The front of a car-charging connector carries seven sockets, four of them for 400 V and 32 A, in rain and under a 5 kN car wheel; 20,000 are needed a year. From rim and axis, a Type 2 inlet (IEC 62196-2) needs a D-shaped well 51.8 mm across, flat 18.9 mm up, 35.5 mm deep, with tubes that end 8 mm down, for 6 mm pins at (0, 0), (±16, 0) and (±8, −13.9) and 3 mm pins at (±8, 11.2), and locking slots centred 11.5 mm back, above and on both sides. Behind, socket shoulders 10.8 and 6.8 mm across rest 38.5 mm back, sealed by O-rings of 6.5 × 1.5 and 3.5 × 1 mm and held by a plate at 46.5 mm, on 2.9 mm tapping screws at (±18.6, −11) and (−16.8, 13.5); a 4 mm light rod passes at (16.5, 15.3), and the handle's groove is clear to 31.85 mm in radius, and to 24.65 mm above the axis at its flat, from 42.6 to 45.8 mm back.

The standard fixes the face; my choices are in the walls and behind the floor. One moulding carries well, tubes and socket seats, so their positions don't depend on assembly. Glass-filled polyamide is stiff under a wheel, and its V0 grade suits live parts. The outer wall is 3 to 3.9 mm thick and the floor 3 mm; the 5 kN is still to be tested.

Each tube has an end wall 1.5 mm thick. Its hole is 0.6 mm wider than the pin, too small for a finger.

The O-rings seal in bores of 8.9 and 5.1 mm. The larger ring is squeezed by (1.5 − (8.9 − 6.5) / 2) / 1.5 = 20%. Its bore opens to 9.7 mm along a 20° cone, because the free ring is 9.5 mm across and a sharp edge would cut it.

Behind the floor, a sleeve 8 mm high round each socket lengthens the surface path between live shoulders. A flange 3 mm thick, 2 mm proud all round, locks into the handle's groove. Three slides form the locking slots, 11 × 9 mm.

CAD program (CadQuery, mm):

```python
"""Nose. z = 0 lies 40 mm behind the rim; z runs back into the handle, y up, x to the right as seen from the handle."""

from math import copysign, radians, tan
import cadquery as cq

DRAFT = 0.6
LEAN = tan(radians(DRAFT))
PILOT = 2.4
WALL = 3
WELL_D, WELL_FLAT, WELL_DEPTH, TUBE_SETBACK = 51.8, 18.9, 35.5, 8
POWER_PINS = {"PE": (0, 0), "L1": (-16, 0), "N": (16, 0), "L2": (-8, -13.9), "L3": (8, -13.9)}
SIGNAL_PINS = {"PP": (-8, 11.2), "CP": (8, 11.2)}
NOSE_L, NOSE_R, NOSE_FLAT, FLANGE, FLANGE_AT, FLANGE_T = 40, 29.7, 22.5, 2, 2.7, 3
FLOOR, LOCK_AT, LOCK_W, LOCK_L = WELL_DEPTH - NOSE_L, 11.5 - NOSE_L, 11, 9
SEAT = FLOOR + WALL
RETAINER_AT = 6.5
POWER = dict(tube=13.8, pin=6, seat=8.9, lead_in=1.1, collar=10.8)
SIGNAL = dict(tube=9.3, pin=3, seat=5.1, lead_in=0.9, collar=6.8)
LEAD_IN_ANGLE, LEAD_IN_R = 20, 0.2  # mouths of the O-rings' bores, to ISO 3601-2
RETAINER_SCREWS, TORCH_AT, TORCH_D = [(-18.6, -11), (18.6, -11), (-16.8, 13.5)], (16.5, 15.3), 4


def level(z0, z1):
    up = copysign(1, z1 - z0)
    return cq.Plane(origin=(0, 0, z0), xDir=(up, 0, 0), normal=(0, 0, up))


def peg(d, z0, z1):
    """Round, d across at z0, drafted toward z1."""
    h = abs(z1 - z0)
    cone = cq.Solid.makeCone(d / 2, d / 2 - h * LEAN, h, cq.Vector(0, 0, z0), cq.Vector(0, 0, copysign(1, z1 - z0)))
    return cq.Workplane(obj=cone)


def dee(r, flat, z0, z1):
    """The Type 2 outline, flat up, drafted toward z1."""
    outline = cq.Sketch().circle(r).push([(0, flat + r)]).rect(2 * r, 2 * r, mode="s").reset().clean()
    return cq.Workplane(level(z0, z1)).placeSketch(outline).extrude(abs(z1 - z0), taper=DRAFT)


def turned(*points):
    return cq.Workplane("XZ").polyline(points).close().revolve(360, (0, 0, 0), (0, 1, 0))


def at(places, body):
    """A copy of the body at each place."""
    return cq.Workplane("XY").pushPoints(places).eachpoint(lambda loc: body.val().moved(loc))


def through(places, d):
    return cq.Workplane("XY").pushPoints(places).circle(d / 2).extrude(2 * NOSE_L, both=True)


CONTACTS = [(POWER, list(POWER_PINS.values())), (SIGNAL, list(SIGNAL_PINS.values()))]
LOCKS = [(0, NOSE_FLAT), (-90, NOSE_R), (90, NOSE_R)]


def nose_well():
    half_draft = WELL_DEPTH * LEAN / 2
    return dee(WELL_D / 2 + half_draft, WELL_FLAT + half_draft, -NOSE_L, FLOOR)


def contact_bore(c):
    """Its mouth is wider than the free O-ring, and closes on it along a cone with rounded edges."""
    r, throat, end = c["seat"] / 2, SEAT - c["lead_in"], TUBE_SETBACK - NOSE_L + 1.5
    mouth = r + c["lead_in"] * tan(radians(LEAD_IN_ANGLE))
    return (
        peg(c["collar"] + 0.5, RETAINER_AT, SEAT)
        .union(turned((0, SEAT), (mouth, SEAT), (r, throat), (r - (throat - end) * LEAN, end), (0, end)))
        .edges("%CIRCLE")
        .filter(lambda e: FLOOR < e.Center().z < 0)
        .sort(lambda e: e.radius())[:2]
        .fillet(LEAD_IN_R)
    )


def lock(angle, out):
    """Slot through the outer wall of the nose, drafted inward."""
    outline = cq.Sketch().rect(LOCK_W, LOCK_L).vertices().fillet(0.5)
    return (
        cq.Workplane("XZ", origin=(0, out + 1, LOCK_AT))
        .placeSketch(outline)
        .extrude(6, taper=DRAFT)
        .rotate((0, 0, 0), (0, 0, 1), angle)
    )


tip = TUBE_SETBACK - NOSE_L
nose = (
    dee(NOSE_R, NOSE_FLAT, FLANGE_AT, -NOSE_L)
    .faces("<Z").edges().chamfer(0.8)
    .union(dee(NOSE_R + FLANGE, NOSE_FLAT + FLANGE, FLANGE_AT, FLANGE_AT + FLANGE_T))
    .cut(nose_well())
    .cut(dee(NOSE_R - WALL, NOSE_FLAT - WALL, FLANGE_AT + FLANGE_T, SEAT))
)
for c, places in CONTACTS:
    nose = (
        nose.union(at(places, peg(c["tube"] + 0.2, FLOOR, tip)))
        .union(at(places, peg(c["collar"] + 2.8, SEAT, RETAINER_AT)))  # barrier for creepage
        .cut(at(places, contact_bore(c)))
        .cut(through(places, c["pin"] + 0.6))
    )
nose = (
    nose.union(at(RETAINER_SCREWS, peg(6, SEAT, RETAINER_AT)))
    .cut(at(RETAINER_SCREWS, peg(PILOT + 0.1, RETAINER_AT, SEAT)))
    .cut(through([TORCH_AT], TORCH_D + 0.1))
)
for angle, out in LOCKS:  # a car locks from above, left or right
    nose = nose.cut(lock(angle, out))

result = nose
```
